- Keeps a free-running wheel on the end of a drone's axle. It is the outermost point of the machine, so it also meets walls first.
- Axle end: a fixed journal 6 mm across, tapped M3 in its centre for a countersunk screw (90°, head 6.72 mm). It stops 0.3 mm short of the bearing's outer face.
- Bearing: 6 x 13 x 5 mm, sealed. The inner ring is 8.2 mm across and must be clamped; the outer ring and the hub, 15 mm across and flush with it, turn with the wheel.
- Loads: 30 N outward when the wheel is knocked, and about 300 N inward when the machine slides sideways into a wall.
- Comes off on site with one hex key.
- Two a machine, so 50 a year; wet, gritty surroundings.

The cap may press only on the ring that stands still. A nose 8 mm across and 0.5 mm high meets the 8.2 mm inner ring and keeps the rest of the cap off the turning parts. The journal is 0.3 mm short, so the screw clamps the ring before the cap can bottom.

Behind the nose the cap is 12 mm across, which covers most of the bearing's seal. A wall knock of 300 N on the nose's ring, about 22 mm² outside the journal, is 14 MPa, so aluminium 6061 is ample.

At 3 mm thick the countersink takes 1.7 mm and leaves 1.3 mm of straight hole. The screw head lies flush and the outer edge is chamfered 0.5 mm, so the cap slides along a wall. It is turned from bar, nose and bore in one chucking, and anodised.

CAD program (OpenSCAD, mm):

```openscad
// Axle cap.

$fn = 96;

M3_CLEAR = 3.4;
SPACER_D = 8;
CAP_D = 12;
CAP_T = 3;
CAP_NOSE = 0.5;
CAP_SINK = 6.8;
CAP_CHAMFER = 0.5;
eps = 0.01;

module countersink_hole() {
    sink = (CAP_SINK - M3_CLEAR) / 2;  // 90 degree head
    translate([0, 0, -eps])
        cylinder(d = M3_CLEAR, h = CAP_T + 2 * eps);
    translate([0, 0, CAP_T - sink])
        cylinder(r1 = M3_CLEAR / 2, r2 = CAP_SINK / 2 + eps, h = sink + eps);
}

module cap() {
    difference() {
        rotate_extrude()
            polygon([
                [0, 0],
                [SPACER_D / 2, 0],  // meets the inner ring only
                [SPACER_D / 2, CAP_NOSE],
                [CAP_D / 2, CAP_NOSE],
                [CAP_D / 2, CAP_T - CAP_CHAMFER],
                [CAP_D / 2 - CAP_CHAMFER, CAP_T],
                [0, CAP_T]
            ]);
        countersink_hole();  // ISO 10642 M3
    }
}

cap();
```
